A farm drone can carry a spray kit, whose soft hose runs under each front arm. This part holds the hose to the arm.
- The arm is a carbon fibre tube of 30 mm outside diameter. It must not be drilled or notched.
- The hose is 5 mm outside, runs parallel to the tube and must not be pinched shut.
- The part is slid on from the tube's free end before the motor is fitted, then fixed 218 mm from the body. It must stay there under rotor vibration.
- It carries only the hose's weight, a few newtons at most.
- It meets rain, sun and spray.
- 6,000 are needed a year.

The tube can't be drilled, so the part has to grip by friction. I make it a slit band, 8 mm wide and 2.5 mm thick, with two jaws below. Plain nylon without glass lets the band flex as it closes, and at 6,000 a year a small mould pays.

One M3 screw crosses the jaws between tube and hose, so it closes on both. The 1.6 mm slit can take up 1.6 / π = 0.5 mm of diameter, enough for scatter in the tube and the moulding. The hose's seat is a 5 mm hole, 28.5 mm from the tube's axis, and the slit runs through it to the jaws' ends.

The mould parts across the middle of the width, with draft to both sides. Only the screw hole needs a slide, a plain pin.

The model, in CadQuery:

```python
"""Hose clip. A slit band on each front arm; its jaws take the hose when the spray tank is fitted."""

import math
import cadquery as cq

DRAFT = 0.6
ARM_D = 30


def tan(angle):
    return math.tan(math.radians(angle))


def barrel(spot, diameter, half, draft=DRAFT):
    """Round boss or hole to both sides of the parting plane, with draft."""
    end = diameter / 2 - half * tan(draft)
    return (
        cq.Workplane("XZ", origin=(*spot, 0))
        .polyline([(0, -half), (end, -half), (diameter / 2, 0), (end, half), (0, half)])
        .close()
        .revolve(360, (0, 0, 0), (0, 1, 0))
    )


band = barrel((0, 0), ARM_D + 5, 4)
jaws = (
    cq.Workplane("XY", origin=(0, -24, 0))
    .placeSketch(cq.Sketch().rect(9, 18).vertices().fillet(2))
    .extrude(4, both=True, taper=DRAFT)
)
slit = (
    cq.Workplane("XY", origin=(0, -22.5, 0))
    .rect(1.6, 25)
    .extrude(4, both=True, taper=-DRAFT)
)
screw_hole = cq.Workplane("YZ", origin=(0, -21.5, 0)).circle(3.2 / 2).extrude(6, both=True)

result = (
    band.union(jaws)
    .cut(barrel((0, 0), ARM_D, 4, -DRAFT))
    .cut(barrel((0, -28.5), 5, 4, -DRAFT))
    .cut(slit)
    .cut(screw_hole)
)
```
